Design the central body of a pool robot: filter well above, motor bay below, brush bay in front. Datum: floor, midway between axles; y forward, z up; places in mm as x/y/z.

- Filter basket: 245 wide, y −138 to 93, its underside sloping down forward. Its riser, in front: 249 wide, to y 130.
- Motor block, below: screws ±131/−33/74 and ±131/−117/76.
- Side plates: screws ±154/185/100, ±154/100/48, ±154/−95/85, ±154/−150/150; 26 mm tube at −138/96.
- Pump inlet, below: 88 wide, y −142 to −112.
- Layshaft bush, 10 mm: ±133.5/66.5/87.8.
- Shafts run out sideways at y/z: gearmotors −3/62.5, brush halves 185.6/50.3.
- Inlet frame: 270 × 56.5, y 70 to 126.5, underside z 15.
- Shell: ±150/124/184, ±150/24/184, ±147/−115/199.
- Handle: ±149.5/202/154, 140 N upward together.
- Cable guide: 47/162/186 and 73/162/186, its heel on the shelf at y 138; the cable pulls it upward with 100 N at x 60, y 190, ahead of these screws.
- Cable, 6 mm, with a 19 mm plug: passes from the brush bay into the right gear room at 136/133/147.
- Lid hinge: ±50/−171/190, its toe held down at ±32/−148/193. Lid catch: y 144, z 186.
- Lid liner, which shuts the well: 257 wide, between the side walls; lies on the end walls at z 197.5.
- Bottom cover: ±133.5/46/23.5, ±104/−153/166.
- Brush support: 0/137.5/18.
- Side floats: pegs at y −72 and −20, z 126.
- Tail brackets, to be backed against knocks from behind: ±91/−197/188.

Chlorinated water, sand. 30,000 a year.

Nearly everything hangs on this piece, so I make it one ABS moulding; screwed-up plates would add their errors at the gears. A single sloping wall, 2.5 mm thick, is both the well's floor and the motor bay's roof. The well then draws upward and the two bays downward. The side walls, 2 to 4 mm thick after draft, stand at x ±131, beside the brush bay at ±143.5, and side slides form the open gear rooms outside them.

Bosses run out from these walls to the side plates. A ring round the rear tube helps to locate each plate, with a slot-shaped hole so that moulding scatter doesn't jam it. Shell and handle stand on forked lugs, open outward so that the side slides can leave.

The cable's 100 N pries the guide up about its heel on the front shelf, so its two screws together take 100 × (190 − 138)/(162 − 138) = 217 N. Their bosses therefore have triangular knees that carry the pull into the well's front wall. Ribs in the motor bay stop the block at its height before its screws go in. The lid's catch hooks under a raked tongue in the shelf, so that a pull draws it tighter.

The model, in build123d:

```python
"""Chassis."""

import math
from build123d import *

WALL = 2.5
DRAFT = 0.6  # degrees
LEAN = math.tan(math.radians(DRAFT))
SEAM = 0.4  # between covers
FAR = 320  # cutters run out to here
WHEELBASE = 276
FRONT_R = 107
REAR_R = 96
FRONT_AXLE = (WHEELBASE / 2, FRONT_R)
REAR_AXLE = (-WHEELBASE / 2, REAR_R)
MODULE = 2
RING_TEETH, PINION_TEETH, LAY_TEETH, DRIVE_TEETH = 88, 14, 42, 32
BRUSH_ANGLE, LAY_ANGLE, DRIVE_ANGLE = 310, 195, 200  # from +y toward +z
ROLLER_X = 91


def toward(start, length, angle):
    return (start[0] + length * math.cos(math.radians(angle)), start[1] + length * math.sin(math.radians(angle)))


RING_CENTRES = MODULE * (RING_TEETH - PINION_TEETH) / 2
BRUSH_AXIS = toward(FRONT_AXLE, RING_CENTRES, BRUSH_ANGLE)
LAY_AXIS = toward(FRONT_AXLE, RING_CENTRES, LAY_ANGLE)
DRIVE_AXIS = toward(LAY_AXIS, MODULE * (LAY_TEETH + DRIVE_TEETH) / 2, DRIVE_ANGLE)
BIG = 4.2
SMALL = 2.9
PASS = 0.3  # a clearance hole is so much wider than its screw
HOOK_Y, HOOK_THICK, HOOK_HALF, TONGUE = 144, 3, 9, 5
CAM_RISE, CAM_HIGH = 58, 9  # the cam that pushes the hook back as the lid shuts
PLATE = 3
POST_SCREW = (50, -171)
GUSSET_X = 32
TOE_HALF, TOE_DEEP = 10, 3.2  # the hinge post's toe lies under two lugs of the chassis
RAKE = math.tan(math.radians(10))
RIM_Z, WELL_BACK = 197.5, -146  # the top of the well's end walls, and its rear face
SKIRT_Z = 119
SHELL_SCREWS = [(150, 124, 184), (150, 24, 184), (147, -115, 199)]  # and the height of the lug under each
SOLE_SCREW = (149.5, 202, 154)
POD_HALF = 11.5
POD_BACK = -197
GUIDE = (60, 190)
GUIDE_SCREWS = [(GUIDE[0] + x, 162) for x in (-13, 13)]
FLOOR_Z, FLOOR_KNEE, FLOOR_RISE, FLOOR = 15, 58, 8, 4
CHEEK = [(150, FLOOR_Z, 100), (188, 22, 40), (212, 44, 40), (221, 80, 100), (228, FAR)]
COVER_X, COVER_Y, COVER_R, COVER_WIDE_Y = 149, 57, 22, -78
COVER_SCREWS = [(133.5, 46, 23.5), (104, -153, 166)]  # and the height of the boss over each
WELL_X, WELL_OUT, WELL_FRONT = 127, 131, 130.7
BAY_X, BAY_OUT, BAY_Y = 141.3, 143.5, 133.5
SHELF_Z, SHELF_Y, TAIL_SHELF_Z, TAIL_Y = 186, 170, 190, -177
RAMP = [(-163, TAIL_SHELF_Z), (-16, 105, 40), (24, 92, 20), (42, 56, 40), (COVER_Y + 3, FLOOR_Z + FLOOR)]  # the well's floor over the motor block
WELL_TOP = [(134.8, RIM_Z), (131, RIM_Z), (110, 203), (66, 215), (0, 227), (-105, 229), (-120, 208), (-150, 205), (TAIL_Y + 1, 195)]
PLATE_SCREWS = [(185, 100), (100, 48), (-95, 85), (-150, 150)]
PLATE_IN = 154
FLOAT_PEGS = [(-72, 126), (-20, 126)]
FLOAT_THICK = 18
INLET = (135, 70, 126.5)
SLOT = (122.5, 95.5, 122)
FLOOR_SLOT = (39, 129.6)
CHEEK_NOTCH = (146.5, 175, 197, 34)
THIN = 2
SUPPORT_SCREW = (0, 137.5)
SHAFT_D = 8
SHAFT_BODY = 10
PLAY = 0.3
AXLE_TUBE, TUBE_RING = 26, 6  # behind the rear axle, a tube of the side plate stands in a ring of the chassis
LAY_BOSS = 133.5
CAN_FOOT = 26
CAN_FLOOR = [(-138, 196, 8), (-128, 182, 20), (-12, 115, 6), (30, 102, 6), (50, 66, 6), (66, 33, 10), (84, CAN_FOOT + 0.2, 10)]
BLOCK_TILT = 15
DRIVE_HEIGHT = 21
BLOCK_MOUNTS = [(-32, 24), (-114, 4.5)]
BLOCK_ORIGIN = toward(DRIVE_AXIS, DRIVE_HEIGHT, 270 - BLOCK_TILT)
BLOCK = Location((0, *BLOCK_ORIGIN), (-BLOCK_TILT, 0, 0))


def outline(points, plane=Plane.XY):
    """A closed outline of lines; a third number rounds that corner."""
    corners = [(Vector(p[0], p[1]), p[2] if len(p) > 2 else 0) for p in points]
    ends = []
    for k, (p, r) in enumerate(corners):
        a, b = (corners[k - 1][0] - p).normalized(), (corners[(k + 1) % len(corners)][0] - p).normalized()
        half = math.acos(max(-1, min(1, a.dot(b)))) / 2
        ends.append([p + a * (r / math.tan(half)), p + (a + b).normalized() * (r / math.sin(half) - r), p + b * (r / math.tan(half))] if r else [p])
    edges = []
    for k, e in enumerate(ends):
        edges += [Edge.make_three_point_arc(*e)] if len(e) == 3 else []
        edges.append(Edge.make_line(e[-1], ends[(k + 1) % len(ends)][0]))
    return plane.from_local_coords(Wire(edges))


def offset_points(points, by):
    """The corners of a counter-clockwise outline after its sides have moved outward."""
    moved = []
    for k, p in enumerate(points):
        a, b = (Vector(*p[:2]) - Vector(*points[k - 1][:2])).normalized(), (Vector(*points[(k + 1) % len(points)][:2]) - Vector(*p[:2])).normalized()
        shift = Vector(a.Y + b.Y, -a.X - b.X) * (by / (1 + a.dot(b)))
        radius = [max(p[2] + by * math.copysign(1, a.cross(b).Z), 0.4)] if len(p) > 2 and p[2] else []
        moved.append((p[0] + shift.X, p[1] + shift.Y, *radius))
    return moved


def mirrored(half):
    """Corners of the right side, from tail to nose, and then those of the left."""
    return [*half, *((-p[0], *p[1:]) for p in reversed(half))]


def oblong(x0, x1, y0, y1, r=0):
    return [(x0, y0, r), (x1, y0, r), (x1, y1, r), (x0, y1, r)]


def prism(points, start, end, plane=Plane.XY, draft=0.0):
    """An outline drawn out along the plane's normal. With draft it narrows from start to end."""
    first = outline(points, plane.offset(start))
    if not draft:
        return Solid.extrude(Face(first), plane.z_dir * (end - start))
    return Solid.make_loft([first, outline(offset_points(points, -abs(end - start) * math.tan(math.radians(draft))), plane.offset(end))], True)


def block(x0, x1, y0, y1, z0, z1):
    return Solid.make_box(abs(x1 - x0), abs(y1 - y0), abs(z1 - z0), Plane((min(x0, x1), min(y0, y1), min(z0, z1))))


def peg(at, d, start, end, plane=Plane.XY, draft=DRAFT):
    """A round boss or hole along the plane's normal, d across at start, that narrows toward end."""
    base = Plane(plane.from_local_coords((*at, start)), x_dir=plane.x_dir, z_dir=plane.z_dir * math.copysign(1, end - start))
    length = abs(end - start)
    return Solid.make_cone(d / 2, d / 2 - length * math.tan(math.radians(draft)), length, base) if draft else Solid.make_cylinder(d / 2, length, base)


def boss(at, screw, mouth, root, plane=Plane.XY):
    """A drafted boss with the pilot hole of a thread-forming screw."""
    return peg(at, 2 * screw, mouth, root, plane, -DRAFT) - peg(at, round(0.8 * screw, 1), mouth, root, plane, 0.5)


def bush_seat(at, d, mouth, end, plane=Plane.YZ):
    """A drafted bore that grips a bush of diameter d."""
    return peg(at, d + 0.02, mouth, end, plane, 0.52)


def pair(shape):
    return [shape, shape.mirror(Plane.YZ)]


def floor_z(y):
    return FLOOR_Z + (FLOOR_KNEE - y) * math.tan(math.radians(FLOOR_RISE))


def tongue_z(y):
    """The raked underside of the shelf's tongue."""
    return SHELF_Z - WALL - (HOOK_Y + HOOK_THICK + 0.4 - y) * RAKE


def cover_plan(gap=0.0):
    return offset_points(mirrored([(FAR, -FAR), (FAR, COVER_WIDE_Y), (COVER_X, COVER_WIDE_Y), (COVER_X, COVER_Y, COVER_R)]), gap)


def bay_half(z):
    """Half the width of the motor bay at a height."""
    return WELL_X + 1.7 - (z - FLOOR_Z) * LEAN


def mount_places():
    return [tuple((BLOCK * Location((0, *at))).position)[1:] for at in BLOCK_MOUNTS]


def shell_lug(x, y, z, wall=WELL_OUT):
    """A forked channel on a side wall, on which a boss of the shell or the handle stands."""
    section = [(y - 7.5, z - 8), (y - 5, z - 8), (y - 5, z - PLATE), (y + 5, z - PLATE), (y + 5, z - 8), (y + 7.5, z - 8), (y + 7.5, z + 0.2), (y - 7.5, z + 0.2)]
    r = (BIG + PASS) / 2
    return prism(section, wall - 1, x + 4.2, Plane.YZ, DRAFT) - prism([(x - r, y - r, r - 0.1), (x + 9, y - r), (x + 9, y + r), (x - r, y + r, r - 0.1)], z - 9, z + 1)


def block_seats():
    """Ribs in the motor bay, up against which the block's four bosses stop; the front ones slide between two more"""
    (y0, z0), (y1, z1) = mount_places()
    rib = lambda y, z: prism(oblong(WELL_X - 2.5, WELL_X + 2, y - 0.8, y + 0.8), z, TAIL_SHELF_Z, draft=-0.5) & block(0, WELL_X + 2.5, -FAR, FAR, 0, FAR)
    fork = [rib(y0 + side * (BIG + 1), z0 - 8) - prism([(y0 - BIG - 1.2, z0 - 9), (y0 + BIG + 1.2, z0 - 9), (y0, z0 + 9)], 0, FAR, Plane.YZ) for side in (1, -1)]
    return [*fork, rib(y0, z0 + BIG + 0.1), rib(y1, z1 + BIG + 0.1)]


def toe_window():
    """Under a lug that holds the hinge post's toe"""
    return prism(oblong(GUSSET_X - TOE_HALF - 0.6, GUSSET_X + TOE_HALF + 0.6, WELL_BACK - TOE_DEEP - 0.6, WELL_BACK), 172, TAIL_SHELF_Z + PLATE + 0.1, draft=DRAFT)


def cheek_notch():
    """In the floor beside the brush's end."""
    x, rear, front, top = CHEEK_NOTCH
    return prism(oblong(BAY_X - 3, x, rear, front), FLOOR_Z - 1, top, draft=1)


def lid_cam():
    """The catch's tongue, whose face runs on above the shelf"""
    foot = (HOOK_Y + 0.3, SHELF_Z - 1.5)
    return foot, toward(foot, CAM_HIGH / math.sin(math.radians(CAM_RISE)), CAM_RISE)


def chassis_holes():
    """What goes into the chassis from above or below."""
    return [
        prism(offset_points(oblong(-SLOT[0], SLOT[0], SLOT[1], SLOT[2], 4), THIN + 0.2), 0, 30),
        prism(oblong(-44, 44, -142.4, -111.5, 4), 190, 150, draft=DRAFT),  # into the pump's shroud
        block(-HOOK_HALF - 1.5, HOOK_HALF + 1.5, HOOK_Y - 8.8, HOOK_Y + HOOK_THICK + 0.4, SHELF_Z - 4, SHELF_Z + 4)
        - prism([(HOOK_Y + 0.3, 170), (lid_cam()[1][0], 170), *reversed(lid_cam())], -TONGUE, TONGUE, Plane.YZ),  # the catch's slot and tongue
        *(peg(at, 0.8 * BIG, SHELF_Z + 0.5, SHELF_Z - 16, draft=0.5) for at in GUIDE_SCREWS), *pair(toe_window()),
        *pair(cheek_notch()), *pair(prism(oblong(FLOOR_SLOT[0] - 4.5, FLOOR_SLOT[0] + 4.5, FLOOR_SLOT[1] - 1.3, FLOOR_SLOT[1] + 1.3, 1.2), FLOOR_Z - 0.1, FLOOR_Z + 1.5, draft=2)),
        *pair(peg(POST_SCREW, SMALL + PASS, TAIL_SHELF_Z - 4, TAIL_SHELF_Z + 1, draft=0)),
        *pair(peg(SHELL_SCREWS[0][:2], 8, 0, 25, draft=0)), *pair(peg(SOLE_SCREW[:2], 8.4, 0, 55, draft=0)),  # the driver's way
    ]


def chassis_side_holes():
    """What goes into the right wall from outside"""
    r = (AXLE_TUBE + 0.15) / 2
    return [
        *(peg(at, 0.8 * BIG, PLATE_IN, BAY_OUT - 1.8 if at[0] > BAY_Y else WELL_OUT, Plane.YZ, 0.5) for at in PLATE_SCREWS),
        *(peg(at, BIG + PASS, 126, 135, Plane.YZ, 0) for at in mount_places()),
        bush_seat(LAY_AXIS, SHAFT_BODY, LAY_BOSS, 126),
        prism(oblong(REAR_AXLE[0] - r - 0.4, REAR_AXLE[0] + r + 0.4, REAR_AXLE[1] - r, REAR_AXLE[1] + r, r - 0.1), WELL_OUT, WELL_OUT + TUBE_RING + 1, Plane.YZ, -DRAFT),  # long enough for the mouldings' scatter
        peg(BRUSH_AXIS, SHAFT_D + 1, 139, 145, Plane.YZ, 0),
        prism(oblong(WELL_FRONT - 3, 162, 135, 159, 6), 145, WELL_OUT + 0.6, Plane.YZ, 1),  # the way of the cable and its plug
    ]


top, front = FLOOR_Z + FLOOR, COVER_Y - 15
side = [(-140, floor_z(-140)), (FLOOR_KNEE, FLOOR_Z), *CHEEK[:-1], (222.1, SKIRT_Z - SEAM), (214, SKIRT_Z - SEAM), (211, 150, 20), (SHELF_Y, SHELF_Z), (135.8, SHELF_Z), *WELL_TOP, (TAIL_Y, TAIL_SHELF_Z - 1), (TAIL_Y + 3, 88), (-160, 58)]
ramp = [(-FAR, TAIL_SHELF_Z), *RAMP, (WELL_FRONT, top), (WELL_FRONT + (FAR - top) * LEAN, FAR), (-FAR, FAR)]
under = offset_points(ramp, WALL)[:len(RAMP)]
with BuildPart() as chassis:
    add(prism(side, -COVER_X, COVER_X, Plane.YZ))
    # the gear rooms on each side
    add(pair(prism([(-FAR, 0), (front, 0), (front, floor_z(front) + FLOOR - 0.6), (FLOOR_KNEE, top - 0.3), (WELL_FRONT + 1, top - 0.3), (WELL_FRONT + 1.4, SHELF_Z), (140, SHELF_Z), (140, FAR), (-FAR, FAR)], 160, WELL_OUT, Plane.YZ, DRAFT)), mode=Mode.SUBTRACT)
    nose = offset_points([(100, FLOOR_Z), *CHEEK, (100, FAR)], -WALL)
    add(pair(prism([(100, top - 0.2), (WELL_FRONT + 5, top - 0.2), *nose[1:]], COVER_X + 1, BAY_OUT, Plane.YZ, DRAFT)), mode=Mode.SUBTRACT)
    # the filter well from above; the motor bay and the brush bay from below
    add(prism(ramp, -FAR, FAR, Plane.YZ) & prism(oblong(-WELL_X, WELL_X, -FAR, FAR), top - 1, FAR, draft=-DRAFT), mode=Mode.SUBTRACT)
    add(prism([*under, (COVER_Y, top), (COVER_Y, 0), (-FAR - WALL, 0)], -FAR, FAR, Plane.YZ) & prism(oblong(-bay_half(0), bay_half(0), -FAR, FAR), 0, FAR, draft=DRAFT), mode=Mode.SUBTRACT)
    add(prism(oblong(-BAY_X, BAY_X, BAY_Y, FAR, 3), FLOOR_Z - 1, SHELF_Z - WALL, draft=DRAFT), mode=Mode.SUBTRACT)
    add(block(WALL - BAY_OUT + 1.6, BAY_OUT - WALL - 1.6, SHELF_Y - 1, FAR, 150, FAR), mode=Mode.SUBTRACT)
    add(prism(cover_plan(SEAM + 0.1), FLOOR_Z - 1, 100, draft=DRAFT) & prism([(-FAR, 0), (COVER_Y + 1, 0), (COVER_Y + 1, floor_z(COVER_Y + 1) + FLOOR + 0.4), (-FAR, floor_z(-FAR) + FLOOR + 0.4)], -FAR, FAR, Plane.YZ), mode=Mode.SUBTRACT)
    # rails for the canister; bosses, posts and lugs
    add(pair(prism(oblong(115, 117.4, -118, -50), 120, 180, draft=DRAFT) & prism([(-128, 168.7), (-12, 101.6), CAN_FLOOR[2][:2], CAN_FLOOR[1][:2]], 100, 130, Plane.YZ)))
    for at in PLATE_SCREWS:
        add(pair(peg(at, 2 * BIG, PLATE_IN, (BAY_OUT if at[0] > BAY_Y else WELL_OUT) - 0.5, Plane.YZ, -DRAFT)))
    add([b for at in FLOAT_PEGS for b in pair(boss(at, BIG, WELL_OUT + FLOAT_THICK - 2, WELL_OUT - 0.5, Plane.YZ))])
    add(pair(peg(LAY_AXIS, SHAFT_BODY + 5, LAY_BOSS, WELL_OUT - 0.5, Plane.YZ, -DRAFT)))
    add([lug for at in SHELL_SCREWS for lug in pair(shell_lug(*at))] + pair(shell_lug(*SOLE_SCREW, BAY_OUT)))
    add(pair(peg(REAR_AXLE, AXLE_TUBE + 5.6, WELL_OUT + TUBE_RING, WELL_OUT - 0.5, Plane.YZ, -DRAFT)))
    over_ramp = prism(ramp, -FAR, FAR, Plane.YZ).moved(Location((0, 0, -1)))
    add(prism(oblong(-WELL_OUT + 0.5, WELL_OUT - 0.5, WELL_BACK - 0.3, WELL_BACK + 2.7), 170, RIM_Z, draft=DRAFT) & over_ramp)  # the well's rear wall
    add([rib for seat in block_seats() for rib in pair(seat - over_ramp)])
    add(pair(prism(oblong(POST_SCREW[0] - 3.4, POST_SCREW[0] - 0.6, RAMP[0][0] - 1, WELL_BACK + 1), 170, TAIL_SHELF_Z, draft=DRAFT) & over_ramp))  # under the hinge post
    add(pair(prism(oblong(GUSSET_X - TOE_HALF, GUSSET_X + TOE_HALF, WELL_BACK - TOE_DEEP, WELL_BACK + 1), TAIL_SHELF_Z + PLATE + 0.1, RIM_Z - 0.2, draft=1)))  # over its toe
    add(pair(prism(oblong(GUSSET_X - 1, GUSSET_X + 1, TAIL_Y + 0.6, WELL_BACK - 5), TAIL_SHELF_Z - 1, TAIL_SHELF_Z - 10, draft=DRAFT) - over_ramp))  # under its heel
    add(pair(prism(oblong(ROLLER_X - POD_HALF - 1.5, ROLLER_X + POD_HALF + 1.5, POD_BACK + 0.1, TAIL_Y + 2), TAIL_SHELF_Z - WALL, TAIL_SHELF_Z, draft=12)))  # these back the tail brackets
    strut = prism([(POD_BACK + 0.5, TAIL_SHELF_Z - 1), (POD_BACK + 0.6, TAIL_SHELF_Z - 6), (WELL_BACK - 8, TAIL_SHELF_Z - 9), (RAMP[0][0] - 1, TAIL_SHELF_Z - 1)], 0, FAR, Plane.YZ)
    add([rib for x in (ROLLER_X - 8, ROLLER_X + 6) for rib in pair((strut & prism(oblong(x - 1, x + 1, -FAR, 0), TAIL_SHELF_Z, 170, draft=DRAFT)) - over_ramp.moved(Location((0, 0, -0.2))))])
    (x, y, z), (x2, y2, z2) = COVER_SCREWS
    add(pair(peg((x, y), 15, 0, z, draft=DRAFT)), mode=Mode.SUBTRACT)
    add(pair(prism(oblong(y - BIG, y + BIG, z - 0.04, z + 16), WELL_OUT - 1, x + BIG, Plane.YZ, DRAFT) & prism(oblong(100, x + BIG - 0.1, y - 5, y + 5, 4), 0, 60)))
    add(pair(boss((x2, y2), BIG, z2, 190) - over_ramp))
    add(prism([(-4, BAY_Y - 1), (4, BAY_Y - 1), (4, SUPPORT_SCREW[1] + 4, 3.8), (-4, SUPPORT_SCREW[1] + 4, 3.8)], FLOOR_Z + PLATE, FLOOR_Z + PLATE + 16, draft=-DRAFT))
    knee = prism([(BAY_Y - 0.5, SHELF_Z - 1), (BAY_Y - 0.5, SHELF_Z - 50), (GUIDE_SCREWS[0][1] - 1, SHELF_Z - 14), (GUIDE_SCREWS[0][1], SHELF_Z - 1)], 0, FAR, Plane.YZ)
    for x0, y0 in GUIDE_SCREWS:  # the cable's pull goes through these into the well's wall
        add([peg((x0, y0), 2 * BIG, SHELF_Z - 15, SHELF_Z - 1, draft=-DRAFT), knee & prism(oblong(x0 - 1.25, x0 + 1.25, 0, FAR), SHELF_Z, 100, draft=0.5)])
    add(chassis_holes(), mode=Mode.SUBTRACT)
    add(prism([(y, tongue_z(y)) for y in (HOOK_Y + 0.3, HOOK_Y + HOOK_THICK + 0.4)] + [(y, SHELF_Z - 2) for y in (HOOK_Y + HOOK_THICK + 0.4, HOOK_Y + 0.3)], -TONGUE, TONGUE, Plane.YZ))
    foot, tip = lid_cam()
    cam = prism([foot, (tip[0] + 4, foot[1]), (tip[0] + 1.5, tip[1]), tip], -FAR, FAR, Plane.YZ)
    add(pair(cam & prism(oblong(TONGUE - 2.4, TONGUE - 0.2, 0, FAR), foot[1], FAR - 100, draft=DRAFT)))
    add([h for one in chassis_side_holes() for h in pair(one)], mode=Mode.SUBTRACT)
    add(pair(prism([(DRIVE_AXIS[0] - 9, 0), (DRIVE_AXIS[0] + 9, 0), (DRIVE_AXIS[0] + 8, DRIVE_AXIS[1] + 8, 7.8), (DRIVE_AXIS[0] - 8, DRIVE_AXIS[1] + 8, 7.8)], 120, 140, Plane.YZ)), mode=Mode.SUBTRACT)  # for the drive gear's hub
    add(prism(offset_points(oblong(-INLET[0], INLET[0], INLET[1], INLET[2], 9), PLAY), 0, FLOOR_Z + THIN), mode=Mode.SUBTRACT)
    add(pair(peg((x, y), 3.5, z, z + 14, draft=1)) + [peg(SUPPORT_SCREW, 0.8 * BIG, FLOOR_Z + PLATE, FLOOR_Z + PLATE + 14, draft=0.5)], mode=Mode.SUBTRACT)

result = chassis.part
```
